The housing joins a robot's elbow gear to its forearm and holds two belts. Origin: elbow axis x meets forearm axis z.

- **Elbow gear, face x = 97:** pilot Ø85 × 3, sixteen M4 on Ø77, bearing Ø47 × 7, tube Ø25.
- **Upper arm:** its Ø16 stop pin reaches 10 mm into that face at R65 and sweeps ±137° from +z's opposite side. Two buffers, 30 × 17 × 11 mm on Ø4 pegs, end its way with up to 7.5 kN. A switch at R83, 35° from the pin toward +y, must sense half the range.
- **Neck, face z = 60:** pilot Ø98 × 3, six M4 on Ø89 from +x, and on the same circle a Ø4 dowel, 30° from +x toward +y. A Ø42 pulley passes through at assembly.
- **Motor plate, face z = −22:** octagon 148 × 274 centred at y = −14; from there four M5 at ±54/±84, Ø5 dowels at 67/−56 and −67/56.
- **Air union:** M10 × 1, far side, y 20, z −11.

Peak torque 100 Nm. 200 a year.

Three faces in two directions and a wide belt room between them make this a casting: A356, in sand, over one core. The rear follows the motor plate's octagon, and the body narrows to a 124 mm octagon at the neck.

Walls are 6 mm at the rear; on the side away from the gear the wall thins to about 4.4 mm where it meets the front. The front is 12 mm, so that it can hold the neck's 3 mm pilot and still back its screws. Its 50 mm bore lets the 42 mm pulley through.

On the elbow side a disc of 182 mm carries the gear. The stop is cut into this same face: a groove 11 mm deep runs round at 65 mm radius, and each end widens into a pocket for a buffer with room to bulge. The land between the two pockets takes the stop's 7.5 kN: on its root of about 20 × 20 mm that is some 19 N/mm² in shear, which A356 bears easily. The metal under the groove is only about 4 to 6 mm, where the disc stands free. A shallower groove at 83 mm radius, along one half of the swing, is the switch's cam. Gear seat, rear face and neck seat are milled.

The part in build123d (millimetres):

```python
"""Elbow housing."""

import math
from collections import namedtuple
from build123d import *

SWING = {"base": 160, "shoulder": 110, "elbow": 135, "roll": 180, "bend": 115, "flange": 270}  # to each side
DRAFT = math.tan(math.radians(1.1))
LEAD = 0.5
PRESS = 0.04
SLIP = 0.03
MILLED_PLAY = 0.1
PITCH = {3: 0.5, 4: 0.7, 5: 0.8, 6: 1, 8: 1.25, 10: 1.5, 12: 1.75}
CLEAR = {3: 3.4, 4: 4.5, 5: 5.5, 6: 6.6, 8: 9, 10: 11, 12: 13.5}
SNAP_RING = {25: (1.2, 24.2, 1.75), 35: (1.5, 34, 2.3), 45: (1.5, 43.8, 2.3), 55: (1.5, 53.8, 2.3)}  # lugless snap rings, type SW: thickness, groove and width, by shaft
WASHER_GAP = 1.5


class Bearing(namedtuple("Bearing", "d outside w")):
    """A ball bearing, pressed on a journal ground to k5. Its outer ring is a slip fit: bonded where it locates the shaft, free under a wave washer where it floats."""

    journal = property(lambda b: round(b.d + (0.01 if b.d > 10 else 0.006), 3))
    seat = property(lambda b: round(b.outside + SLIP, 2))


B6807 = Bearing(35, 47, 7)
B6805 = Bearing(25, 37, 7)


class Gear(namedtuple("Gear", "outside brim_circle m spline spline_circle pitch spline_w ring_w brim_t cover_t link_t seal bearing cam bore hub rear seat grip top guard_top bite spline_screw brim_screw")):
    """A hat-type strain wave gear in its crossed roller bearing. z = 0 lies between circular spline and inner ring; the input is at +z.
    Ground pilots centre each part on the last: inner ring on circular spline, flexspline in outer ring, input cover in flexspline.
    The elliptical cam is part of the hollow input shaft; cam is its mean diameter, the bore of the flexible bearing, and wave is what its long axis has more."""

    spline_count, brim_count, pilot, gap, lip, ratio = 16, 12, 3, 3, 1.5, 51
    recess = property(lambda g: round(g.outside + MILLED_PLAY, 2))
    spline_recess = property(lambda g: round(g.spline + SLIP, 2))
    output_face = property(lambda g: g.pilot - g.spline_w)
    input_face = property(lambda g: g.output_face + g.gap)
    brim = property(lambda g: g.ring_w + 1)
    cover = property(lambda g: g.brim + g.brim_t)
    floor = property(lambda g: g.cover + g.cover_t)
    heads = property(lambda g: g.floor + g.link_t)
    sunk = property(lambda g: g.spline_screw - g.spline_w - g.bite)
    race_thread = property(lambda g: g.brim_screw - g.heads + g.brim + 2)
    nose = property(lambda g: -g.spline_w - g.bearing.w)
    tip = property(lambda g: g.nose - NOSE_L)
    snap_z = property(lambda g: g.nose - SNAP_RING[g.bearing.d][0])
    wave = property(lambda g: round(g.pitch / (g.ratio - 1), 2))
    cam_ends = property(lambda g: (2 - g.spline_w, -3))
    brim_pilot = property(lambda g: g.brim_circle - g.m - 2)
    cover_pilot = property(lambda g: g.brim_circle - 2 * g.m - 2)
    cover_lip = property(lambda g: g.rear + g.bearing.w + WASHER_GAP)
    key_z = property(lambda g: g.seat + min(g.grip, 14) / 2)
    window = property(lambda g: g.brim_circle - CLEAR[g.m] - 7)
    ring_boss = property(lambda g: g.outside + 16)
    guard = property(lambda g: g.bore - 3)


G3 = Gear(110, 102, 4, 85, 77, 64, 14, 18, 4, 6, 10, 100, B6807, 45, 28, 34, 82, 89, 18, 111.3, 111.5, 6, 30, 30)
G4 = Gear(80, 74, 3, 60, 54, 43, 12, 16, 4, 5, 8, 72, B6805, 30, 16, 23, 21, 142, 18.5, 162, None, 5, 25, 25)
GUARD_GRIP = 10
NOSE_L = 4
OUTPUT_Y = 97


class Stop(namedtuple("Stop", "d r out")):
    """The pin, its distance from the axis, and how far it stands out of the arm."""

    seat = property(lambda s: round(s.d - PRESS, 2))


STOP3 = Stop(16, 65, 13)
OVERRUN = 2
STOP3_TURN = 180
STOP_GROOVE_DEPTH = 11
BLOCK_R = 63
BLOCK_L = 30
BLOCK_ROOM = 22
BLOCK_PEG = 4
PEG_X = 9
SWITCH3_R = 83
SWITCH3_TURN = 215
CAM_GROOVE_W = 12
CAM_GROOVE_DEPTH = 5
ARM_END_R = 93
HOOD_Y, HOOD_W, HOOD_H, HOOD_FLAT, HOOD_CROWN, HOOD_R = -14, 148, 274, 108, 88, 10
HOOD_Z = -30
CASE_WALL = 6
MOTOR_PLATE_T = 8
CASE_Z, CASE_SHOULDER, CASE_FRONT, CASE_NOSE, DISC_T = HOOD_Z + MOTOR_PLATE_T, 0, 60, 124, 17
CASE_FRONT_T, CASE_BORE, CASE_HUB, PLATE_SCREW_AT, PLATE_PIN_AT = 12, 50, 108, (54, 84), (67, -56)
AIR_OUT_AT = (20, -11)
NECK_D = 98
NECK_CIRCLE = 89
ADD, CUT = Mode.ADD, Mode.SUBTRACT
ALONG_X = Plane.YZ


def polar(r, turn):
    return r * math.cos(math.radians(turn)), r * math.sin(math.radians(turn))


def circle(d, count, start=0):
    return [polar(d / 2, start + 360 * k / count) for k in range(count)]


def four(x, y):
    return [(x, y), (-x, y), (-x, -y), (x, -y)]


def moved(points, x, y, turn=0):
    c, s = polar(1, turn)
    return [(x + c * p[0] - s * p[1], y + s * p[0] + c * p[1], *p[2:]) for p in points]


def rectangle(x0, x1, y0, y1, r=0):
    return [(x0, y0, r), (x1, y0, r), (x1, y1, r), (x0, y1, r)]


def outline(points, plane=Plane.XY):
    """A face through corners (x, y), or (x, y, radius) where they are rounded."""
    at, spans = [Vector(*p[:2]) for p in points], []
    for k, p in enumerate(points):
        a, b = (at[k - 1] - at[k]).normalized(), (at[(k + 1) % len(at)] - at[k]).normalized()
        r, half = p[2] if len(p) > 2 else 0, math.radians(a.get_angle(b)) / 2
        back = r / math.tan(half)
        spans.append((at[k] + a * back, at[k] + (a + b).normalized() * (r / math.sin(half) - r) if r else None, at[k] + b * back))
    edges = []
    for (a, mid, b), (following, *_) in zip(spans, spans[1:] + spans[:1]):
        edges += [Edge.make_three_point_arc(a, mid, b)] if mid is not None else []
        edges += [Edge.make_line(b, following)] if (b - following).length > 1e-5 else []
    return plane * Face(Wire(edges))


def inset(points, by):
    """A counter-clockwise outline with every side moved in; by is one number, or one for the side after each corner."""
    by, at, out = by if isinstance(by, list) else [by] * len(points), [Vector(*p[:2]) for p in points], []
    for k, p in enumerate(points):
        a, b = (at[k] - at[k - 1]).normalized(), (at[(k + 1) % len(at)] - at[k]).normalized()
        q = at[k] + (b * by[k - 1] - a * by[k]) * (1 / a.cross(b).Z)
        out.append((q.X, q.Y, max(p[2] - min(by[k - 1], by[k]), 2) if len(p) > 2 and p[2] else 0))
    return out


def prism(points, z0, z1, mode=ADD, plane=Plane.XY):
    return extrude(outline(points, plane.offset(z0)), z1 - z0, dir=plane.z_dir, mode=mode)


def revolved(points, mode=ADD, plane=Plane.XY, at=(0, 0)):
    """Turns a profile of (r, z) about the plane's normal."""
    origin = plane.from_local_coords((*at, 0))
    return revolve(outline(points, Plane(origin, plane.x_dir, -plane.y_dir)), Axis(origin, plane.z_dir), mode=mode)


def disc(d, z0, z1, mode=ADD, plane=Plane.XY, at=(0, 0), bore=0):
    return revolved(rectangle(bore / 2, d / 2, z0, z1), mode, plane, at)


def boss(d, z0, z1, mode=ADD, plane=Plane.XY, at=(0, 0)):
    """A cast boss with draft, which is largest at z0."""
    return revolved([(0, z0), (d / 2, z0), (d / 2 - abs(z1 - z0) * DRAFT, z1), (0, z1)], mode, plane, at)


def spots(points, z=0, down=False, plane=Plane.XY):
    """Places on a face at height z. Their z points out of the face: up, or down."""
    return [plane.location * Pos(x, y, z) * Rot(180 * down, 0, 0) for x, y in points]


def sunk(places, profile):
    tool = Solid.revolve(outline([(0, 0), *profile, (0, profile[-1][1])], Plane.XZ), 360, Axis.Z)
    add([place * tool for place in places], mode=CUT)


def drill(places, *steps):
    """Holes in steps of (diameter, depth)."""
    sunk(places, [(d / 2, -z) for (d, z1), (_, z0) in zip(steps, [(0, 0), *steps]) for z in (z0, z1)])


def bore(places, *steps):
    """Bores in steps of (diameter, depth), with a lead-in to each seat."""
    profile = []
    for (d, z1), (wider, z0) in zip(steps, [(math.inf, 0), *steps]):
        profile += [(d / 2 + LEAD, -z0), (d / 2, -z0 - LEAD)] if wider - d >= 8 else [(d / 2, -z0)]
        profile.append((d / 2, -z1))
    sunk(places, profile)


def tap(places, m, bite, pitch=None):
    """Blind threads for screws that go in by bite."""
    pitch = pitch or PITCH[m]
    drill(places, (m, bite + 1.5 * pitch), (round(m - pitch + 0.001, 1), bite + 3.5 * pitch))


def arc_slot(r, w, turn0, turn1):
    """A face: a round-ended slot along a circle."""
    side = lambda radius: [polar(radius, t) for t in (turn0, (turn0 + turn1) / 2, turn1)]
    end = lambda turn, way: moved([(r - w / 2, 0), (r, way * w / 2), (r + w / 2, 0)], 0, 0, turn)
    return Face(Wire([Edge.make_three_point_arc(*arc) for arc in (side(r - w / 2), end(turn1, 1), side(r + w / 2), end(turn0, -1))]))


def spline_screws(g):
    return circle(g.spline_circle, g.spline_count)


MOTOR_PLATE_SCREWS = moved(four(*PLATE_SCREW_AT), 0, HOOD_Y)
MOTOR_PLATE_PINS = moved(four(*PLATE_PIN_AT)[::2], 0, HOOD_Y)
NECK_SCREWS = circle(NECK_CIRCLE, 6)
NECK_PIN = polar(NECK_CIRCLE / 2, 30)


def output_seat(g, face, guard=True):
    """Pilot and threads for the circular spline, the input shaft's front bearing and the guard tube. face is the link's face on the axis."""
    b, deep = g.bearing, g.pilot + g.bearing.w
    bore([face], (g.spline_recess, g.pilot), (b.seat, deep), (b.outside - 3, deep + NOSE_L + 3), *[(g.guard, deep + NOSE_L + 6 + GUARD_GRIP)] * guard)
    tap([face * p for p in spots(spline_screws(g), -g.pilot)], g.m, g.bite)


def octagon(w, h, side, crown, r, y=0):
    half = [(crown / 2, -h / 2), (w / 2, -side / 2), (w / 2, side / 2), (crown / 2, h / 2)]
    return [(px, py + y, r) for px, py in half + [(-px, -py) for px, py in half]]


HOOD_OUTLINE = octagon(HOOD_W, HOOD_H, HOOD_FLAT, HOOD_CROWN, HOOD_R, HOOD_Y)
CASE_OUTLINE = octagon(CASE_NOSE, CASE_NOSE, CASE_NOSE / 2, CASE_NOSE / 2, 3 * HOOD_R)
DISC_X, DISC_R = OUTPUT_Y - DISC_T, ARM_END_R - 2


def case_body():
    waist = inset(HOOD_OUTLINE, (CASE_Z - CASE_SHOULDER) * DRAFT)
    with BuildPart() as body:
        loft([outline(HOOD_OUTLINE, Plane.XY.offset(CASE_Z)), outline(waist, Plane.XY.offset(CASE_SHOULDER)), outline(CASE_OUTLINE, Plane.XY.offset(CASE_FRONT))], ruled=True)
        with BuildPart():
            revolved([(0, 30), (CASE_HUB / 2, 30), (CASE_HUB / 2, DISC_X - 12), (CASE_HUB / 2 + 25, DISC_X + 2), (0, DISC_X + 2)], plane=ALONG_X)
            prism(rectangle(0, 100, -100, 100), -100, CASE_Z, CUT)
        with BuildPart():
            disc(2 * DISC_R, DISC_X - 1, OUTPUT_Y, plane=ALONG_X)
            prism([(DISC_X + 100 * DRAFT, -100), (OUTPUT_Y, -100), (OUTPUT_Y, 100), (DISC_X + 100 * DRAFT, 100), (DISC_X, 0)], -100, 100, Mode.INTERSECT, Plane.XZ)
    return body.part


def case_room():
    """The belt room."""
    rear, front = inset(HOOD_OUTLINE, CASE_WALL), CASE_FRONT - CASE_FRONT_T
    with BuildPart() as room:
        loft([outline(rear, Plane.XY.offset(CASE_Z - 1)), outline(inset(rear, 0.5), Plane.XY.offset(CASE_SHOULDER - 2)), outline(inset(CASE_OUTLINE, 2), Plane.XY.offset(front))], ruled=True)
        for at in MOTOR_PLATE_SCREWS + MOTOR_PLATE_PINS:
            boss(18, CASE_FRONT, CASE_Z - 2, CUT, at=at)
        disc(G3.bearing.outside + 14, OUTPUT_Y - 28, DISC_X, CUT, ALONG_X)
    return room.part


AIR_OUT = spots([AIR_OUT_AT], 1 - HOOD_W / 2, True, ALONG_X)[0]
ELBOW_STOP = SWING["elbow"] + OVERRUN
BLOCK_TURN = ELBOW_STOP + math.degrees(math.asin((BLOCK_L + STOP3.d) / 2 / STOP3.r))
BLOCKS = [  # x points away from the pin
    ALONG_X.location * Rot(0, 0, 90 + STOP3_TURN + way * BLOCK_TURN) * Pos(BLOCK_R, 0, OUTPUT_Y - STOP_GROOVE_DEPTH) * Rot(0, 0, 90 * way) for way in (1, -1)
]
PEGS = [block * Pos(PEG_X, 0, 0) for block in BLOCKS]
ELBOW_GROOVES = [  # for the stop pin, for the reference switch, and for the buffer blocks with room to bulge; with their depths
    (ALONG_X.offset(OUTPUT_Y) * arc_slot(STOP3.r, STOP3.d + 2, 90 + STOP3_TURN - ELBOW_STOP - 8, 90 + STOP3_TURN + ELBOW_STOP + 8), STOP_GROOVE_DEPTH),
    (ALONG_X.offset(OUTPUT_Y) * arc_slot(SWITCH3_R, CAM_GROOVE_W, 90 + SWITCH3_TURN, 90 + SWITCH3_TURN + ELBOW_STOP + 3), CAM_GROOVE_DEPTH),
    *[(block * outline(rectangle(-BLOCK_L / 2 - 4, BLOCK_L / 2, -BLOCK_ROOM / 2, BLOCK_ROOM / 2, 4.5), Plane.XY.offset(STOP_GROOVE_DEPTH)), STOP_GROOVE_DEPTH) for block in BLOCKS],
]

body, room = case_body(), case_room()
with BuildPart() as housing:
    add(body)
    add(room, mode=CUT)
    output_seat(G3, spots([(0, 0)], OUTPUT_Y, plane=ALONG_X)[0])
    drill(spots([(0, 0)], OUTPUT_Y, plane=ALONG_X), (G3.guard, 40))
    for groove, depth in ELBOW_GROOVES:
        extrude(groove, depth, dir=(-1, 0, 0), mode=CUT)
    drill(PEGS, (BLOCK_PEG, 8))
    bore(spots([(0, 0)], CASE_FRONT), (NECK_D, G4.pilot), (CASE_BORE, CASE_FRONT_T + 1))
    drill(spots(NECK_SCREWS, CASE_FRONT), (CLEAR[4], CASE_FRONT_T + 1))
    drill(spots([NECK_PIN], CASE_FRONT), (4, CASE_FRONT_T + 1))
    tap(spots(MOTOR_PLATE_SCREWS, CASE_Z, True), 5, 9)
    drill(spots(MOTOR_PLATE_PINS, CASE_Z, True), (5, 11))
    drill([AIR_OUT * Pos(0, 0, 2)], (15, 2), (10, 10))  # M10 x 1

result = housing.part
```
